- Upper insulator of a 400 V outdoor bushing. It carries a live copper stem through an earthed steel tank cover and keeps the oil in.
- Datum: the cover's top, on the stem's axis. The cover is 5 mm thick, with a 28 mm hole.
- Stem: 16 mm across, 361 A, 231 V to earth. It pulls the bushing together with 16 N m / (0.2 × 0.016 m) = 5 kN.
- Gasket on the cover: 27 mm inside, 52 mm outside, squeezed to 3 mm.
- Under the cover a second insulator has a 28 mm socket, from 7 to 17 mm below the datum. This part must enter it but never touch its floor, though lengths may be 4 mm out.
- At the top a rubber cone seals the stem. It tapers from 24 to 20 mm over 6 mm, with its small end at 43 mm. A 35 mm cap presses it from 50 mm up.
- Rain; oil up to 102 °C.
- 4,000 a year.

Porcelain insulates, stands hot oil and weather, and is strong in compression, which is how the stem loads it. The body is round, so it is turned in clay, then glazed and fired.

- **Foot 56 mm across.** Its 2 mm edge radius leaves a 52 mm flat, just the gasket's width. The 5 kN press the gasket with 5,000 / 1,550 = 3.2 MPa.
- **Spigot 26 mm across.** It puts 4 mm of porcelain between the stem and the edge of the steel hole. It ends 13 mm below the cover's top, 6 mm inside the lower socket and 4 mm off its floor.
- **Conical seat in the top.** The cap wedges the rubber against stem and porcelain together. Just below it, the section carries 5,000 / 600 = 8 MPa.
- **Bore of 18 mm.** The stem has 1 mm all round, for fired sizes.
- **Shed 48 mm across.** It shelters the 35 mm waist below it from rain.
- **Top 33 mm across.** The 35 mm cap overhangs it.

The part in FreeCAD (millimetres):

```python
"""LV porcelain."""

import math

import FreeCAD as App
import Part
from FreeCAD import Vector

COVER_T = 5
SEAT_GAP = 3  # the gasket under the foot, squeezed
CONE_D = 24  # rubber cone round each stem
CONE_TIP_D = {12: 18, 16: 20}  # by the shank
CONE_H = 6
PORCELAIN_PLAY = 2
LV_HOLE = 28  # tank hole 1/250
LV_FOOT_D, LV_FOOT_TOP = 56, 13
LV_WAIST_Z = 24
LV_SHED_D, LV_SHED_Z, LV_SHED_T = 48, 33, 10
LV_SPIGOT = 8  # below the cover
LV_CAP_D = 35
LV_TOP = 49
LV_SHANK = 16


def outline(points):
    """A closed face in the XZ plane through the points; a third number rounds that corner."""
    corners = [Vector(point[0], 0, point[1]) for point in points]
    bends = []
    for i, (u, v, *radius) in enumerate(points):
        corner = corners[i]
        if not radius:
            bends.append((corner,))
            continue
        r = radius[0]
        back = (corners[i - 1] - corner).normalize()
        ahead = (corners[(i + 1) % len(corners)] - corner).normalize()
        inward = (back + ahead).normalize()
        half = back.getAngle(ahead) / 2
        setback = r / math.tan(half)
        middle = corner + inward * (r / math.sin(half) - r)
        bends.append((corner + back * setback, middle, corner + ahead * setback))

    edges = []
    for i, bend in enumerate(bends):
        edges.append(Part.LineSegment(bends[i - 1][-1], bend[0]).toShape())
        if len(bend) == 3:
            edges.append(Part.Arc(*bend).toShape())
    return Part.Face(Part.Wire(edges))


def cone_seat(top, shank):
    """The end of a porcelain's profile: from its top face down the seat of the rubber cone to the bore."""
    return [(CONE_D / 2, top), (CONE_TIP_D[shank] / 2, top - CONE_H), ((shank + PORCELAIN_PLAY) / 2, top - CONE_H)]


spigot, foot, shed, waist, bottom = LV_HOLE / 2 - 1, LV_FOOT_D / 2, LV_SHED_D / 2, LV_CAP_D / 2, -COVER_T - LV_SPIGOT
profile = [((LV_SHANK + PORCELAIN_PLAY) / 2, bottom), (spigot, bottom, 1), (spigot, SEAT_GAP), (foot, SEAT_GAP, 2), (foot, LV_FOOT_TOP, 7), (waist, LV_WAIST_Z, 6)]
profile += [(waist, LV_SHED_Z, 2), (shed, LV_SHED_Z + 1, 1.5), (shed, LV_SHED_Z + 0.6 * LV_SHED_T, 2), (waist - 1, LV_SHED_Z + LV_SHED_T, 3)]
piece = outline([*profile, (waist - 1, LV_TOP, 1), *cone_seat(LV_TOP, LV_SHANK)])

result = piece.revolve(Vector(0, 0, 0), Vector(0, 0, 1), 360)
Part.show(result)
```
